A timber conveyor has a side fence that is set by hand to the width of the lane. Five brackets carry it. This part is the base of each bracket: it slides on a level steel ledge and is clamped there by an M8 bolt with a 23 mm washer.

Take the bolt's axis as datum; it stays where it is. From the normal position the fence must move 15 mm outward and 5 mm inward. The conveyor's side is 35 mm inward of the bolt. The ledge reaches 40 mm outward, and 60 mm to each side along the lane. The bracket's upright web, 8 mm thick, stands across the base, from 44 to 52 mm along the lane from the bolt, so that a spanner has room.

Somebody may lean on the fence's top with 500 N, inward or outward, 111 mm above the ledge. Let one bracket take it all. Yearly: 200.

The lean tips the base about an edge, and the bolt holds it down. That decides the thickness. With the fence set fully outward, the inner edge is only 13 mm from the bolt, which then pulls with 500 × 111 / 13 = 4.3 kN. The web is 32.5 mm from the washer's rim, so the plate bends beside it with 4300 × 32.5 / (56 × 8² / 6) = 234 N/mm². At 8 mm S235 only just bears that, so it is to be tested. At 6 mm it would reach about 416 N/mm² and yield.

The plate is 74 x 56 mm, cut by laser. Its 56 mm lie evenly about the bolt in the normal position, so after 5 mm of inward travel 2 mm remain to the conveyor's side. One end is flush with the web's outer face, and the web is welded on.

The slot is 8.4 mm wide and 28 mm long, and set 5 mm off the middle. This gives the M8 bolt its 15 mm one way and 5 mm the other, and the slot's ends act as stops.

The part in CadQuery (millimetres):

```python
"""Bracket foot."""

import cadquery as cq

BRACKET_T = 8
BRACKET_LEFT = -52
BRACKET_FOOT = (74, 56)
FENCE_OUT, FENCE_IN = 15, 5

foot = (
    cq.Workplane("XY")
    .center(BRACKET_LEFT + BRACKET_FOOT[0] / 2, 0)
    .rect(*BRACKET_FOOT)
    .extrude(BRACKET_T)
    .edges("|Z")
    .fillet(2)
    .faces(">Z")
    .workplane(origin=(0, (FENCE_OUT - FENCE_IN) / 2, 0))
    .slot2D(FENCE_OUT + FENCE_IN + 8, 8.4, 90)
    .cutThruAll()
)

result = foot
```
